In an electric gripper, one actuator must move two finger levers at once. This part joins them. Heights are from the floor of the slot it runs in; the centre line is the actuator rod's.

- The rod has an M4 male thread, 6 mm long, on an axis 3.8 mm above the floor. It pushes and pulls with 500 N, 600 N at peak, over an 11.5 mm stroke.
- Each lever ends in a pin carrying a bronze block: 7 mm wide along the stroke, 6.4 mm long across it, and between heights 3.0 and 6.8.
- As the levers swing, the blocks' centres move between 6 and 7.8 mm either side of the centre line.
- The slot is 22.4 mm wide. The levers pass 7.4 mm above its floor.
- Play between yoke and blocks shows up at the fingertips.
- Frequent cycles, greased. 150 a year.

A single groove across the stroke can take both blocks: it drives them lengthwise and lets them slide sideways. The part is a small milled block, 20.5 × 22 × 6.7 mm, which fits under the levers and in the slot.

The groove is 7.06 mm wide, so a block has only 0.06 mm of play. It must keep that width over many cycles, so I take 42CrMo4, harden it and grind the flanks afterwards. Nickel plating keeps off rust.

At the peak, each block pushes with 300 N. The wall in front of the groove is 2.5 mm thick and 4.2 mm high. Loaded at half height over one block's length, it sees 6 × 300 × 2.1 / (6.4 × 2.47²) = 97 MPa, far below what the hardened steel stands. The M4 thread enters from the back, on the rod's axis, and its drilled hole ends 1.9 mm before the groove.

The model, in FreeCAD:

```python
"""Yoke. Hardened; its ground groove takes the slide blocks of both levers.

x runs along the stroke, away from the actuator; y is up, with the slot's floor at y = -13.4; z runs across, from the rod's centre line.
"""

import math
import FreeCAD as App
import Part
from FreeCAD import Vector

PITCH = {3: 0.5, 4: 0.7, 5: 0.8, 6: 1, 8: 1.25, 10: 1.5, 12: 1.75}
LINK_ANGLE = 62
LINK_RANGE = (5, 75)
LEVER = 10
DRIVE_PIVOT = (220, 16)
SLIDE_BLOCK = (7, 3.8, 6.4)
YOKE_Y = (-13, -6.3)
YOKE_GROOVE = -10.5
ACTUATOR = dict(side=22, start=140, end=196, y=-9.6, rod=6)
X = Vector(1, 0, 0)


def drill(at, way, d, depth):
    """A hole into a face that looks along way."""
    return Part.makeCylinder(d / 2, depth, at, way * -1)


def tap(at, way, m, depth):
    """A blind thread, drilled three pitches deeper."""
    return drill(at, way, m, depth).fuse(drill(at, way, m - PITCH[m], depth + 3 * PITCH[m]))


def block(x, y, z):
    return Part.makeBox(x[1] - x[0], y[1] - y[0], z[1] - z[0], Vector(x[0], y[0], z[0]))


def swung(pivot, long, angle):
    return pivot[0] + long * math.cos(math.radians(angle)), pivot[1] + long * math.sin(math.radians(angle))


LEVER_ANGLE = -90 - sum(LINK_RANGE) / 2  # square to the yoke's travel at half stroke
LEVER_PIN = swung(DRIVE_PIVOT, LEVER, LINK_ANGLE + LEVER_ANGLE)
YOKE_BACK, YOKE_WAY = LEVER_PIN[0] - 14.5, SLIDE_BLOCK[0] + 0.06
stock = 0

x, half = LEVER_PIN[0], YOKE_WAY / 2 - stock
p = block((YOKE_BACK, x + 6), YOKE_Y, (-11, 11))
upright = [e for e in p.Edges if e.BoundBox.YLength > 1]
p = p.makeFillet(2, upright)
p = p.cut(block((x - half, x + half), (YOKE_GROOVE, 0), (-12, 12)))
p = p.cut(tap(Vector(YOKE_BACK, ACTUATOR["y"], 0), X * -1, 4, 7))

result = p.removeSplitter()
Part.show(result)
```
